This plate is the belly of a small quadcopter and clamps four 12 mm wide arm roots, which lie on the diagonals, from below; 250 are needed a year. From the craft's centre it takes M3 screws at the centre, at the corners of 30.5 and 47.5 mm squares (all under 9 mm washers), 28.5 mm ahead, and at two posts 78 mm ahead and 14 mm each side, plus assembly pins that need 3.2 mm holes on a 20 mm square; two upright camera cheeks, 2 mm thick and 10.5 mm each side, stand in it on tabs 5 mm long at 52.5 mm ahead and 3 mm long at 69.5 mm. A receiver 11 mm long and 18 mm wide is tied on top 41 mm ahead, each arm presses down with about 100 N at its 30.5 mm screw, and the underside meets grass and gravel.

The plate has to join scattered screws in one plane, which suits a routed sheet. I use phenolic laminate 2.5 mm thick.

At the sides and rear nothing loads the plate between the arms, so the outline curves in there and follows each diagonal out to its last screw. About 5.7 mm of laminate remains from that screw's centre to the edge, enough to carry the whole 9 mm washer. Forward it becomes a nose about 36 mm wide that reaches round the two posts.

All holes are 3.2 mm. The tab slots are 2.2 mm wide and 1.6 mm longer than the tabs, so the square tabs clear their round ends. Windows lighten the nose, and the pair beside the receiver lets its cable tie pass round the plate. The lower outer edge has a 0.5 mm bevel, since that edge drags on the ground.

The model, in CadQuery:

```python
"""Lower plate."""

import math
import cadquery as cq

PLATE_T = 2.5
CHEEK_T = 2
EDGE_BREAK = 0.5
M3_CLEAR = 3.2
STACK, SMALL_STACK, ARM_BOLTS = 30.5, 20, 47.5  # square patterns
NOSE_BOLT = (28.5, 0)
FRONT_POST = (78, 14)
CAMERA_W = 19
CHEEK_Y = (CAMERA_W + CHEEK_T) / 2
CHEEK_TABS = [(52.5, 5), (69.5, 3)]  # middle, length
TAB_SLOT_W = 2.2
LOWER_OUTLINE = [(76.5, 0, 14), (83, 11.5, 3), (82.3, 18, 4), (67, 18, 30), (55, 16.4, 30), (40, 18.5, 30), (29.8, 21.5, 2.5), (29.6, 25.9, 5),
                 (23.75, 31.75, 5.6), (0, 8, 18.5), (-23.75, 31.75, 5.6), (-31.75, 23.75, 5.6), (-8, 0, 19)]
LOWER_WINDOWS = [[(46, 8.3, 1.1), (46, 11.2, 1.1), (26, 11.3, 2), (17.6, 3.6, 1.1), (23.6, 3.9, 2), (27.8, 7.3, 2)],
                 [(71, 3.6, 1.1), (63, 6.7, 3), (45.5, 8, 1.1), (61, 1, 2)],
                 [(74, 3.5, 1.1), (78.2, 8.8, 1.1), (74, 9, 1.1)]]
LOWER_DIAMOND = [(51.5, 0, 1.1), (43, 3.2, 2), (33.5, 0, 1.1)]


def outline(corners):
    """A closed wire from corners (x, y, radius), each rounded by a tangent arc."""
    points, turns = [cq.Vector(x, y, 0) for x, y, _ in corners], []
    for k, (here, (_, _, radius)) in enumerate(zip(points, corners)):
        back, on = (points[k - 1] - here).normalized(), (points[(k + 1) % len(points)] - here).normalized()
        half = back.getAngle(on) / 2
        reach = radius / math.tan(half)
        middle = here + (back + on).normalized() * (radius * (1 / math.sin(half) - 1))
        turns.append((here + back * reach, middle, here + on * reach))
    start = turns[-1][2]
    wire = cq.Workplane("XY").moveTo(start.x, start.y)
    for a, b, c in turns:
        wire = wire.lineTo(a.x, a.y).threePointArc((b.x, b.y), (c.x, c.y))
    return wire.close()


def flipped(corners):
    return [(x, -y, r) for x, y, r in reversed(corners)]


def whole(half):
    """A symmetric outline from its left half."""
    return half + flipped([c for c in half if c[1]])


def square(side, x=0):
    return [(x + sx * side / 2, sy * side / 2) for sx, sy in ((-1, -1), (1, -1), (1, 1), (-1, 1))]


def pair(x, y):
    return [(x, -y), (x, y)]


CLAMP_BOLTS = square(ARM_BOLTS) + [(0, 0)]

plate = outline(whole(LOWER_OUTLINE)).extrude(PLATE_T)
plate = plate.faces("<Z").edges().chamfer(EDGE_BREAK)

for window in [*LOWER_WINDOWS, *map(flipped, LOWER_WINDOWS), whole(LOWER_DIAMOND)]:
    plate = plate.cut(outline(window).extrude(PLATE_T))

# Slots for the cheeks' tabs, which reach 0.3 mm into the round ends and still clear them.
for x, length in CHEEK_TABS:
    plate = plate.cut(
        cq.Workplane("XY")
        .pushPoints(pair(x, CHEEK_Y))
        .slot2D(length - 0.6 + TAB_SLOT_W, TAB_SLOT_W)
        .extrude(PLATE_T)
    )

plate = (
    plate.faces(">Z")
    .workplane(origin=(0, 0, PLATE_T))
    .pushPoints([*CLAMP_BOLTS, *square(STACK), *square(SMALL_STACK), NOSE_BOLT, *pair(*FRONT_POST)])
    .hole(M3_CLEAR)
)

result = plate
```
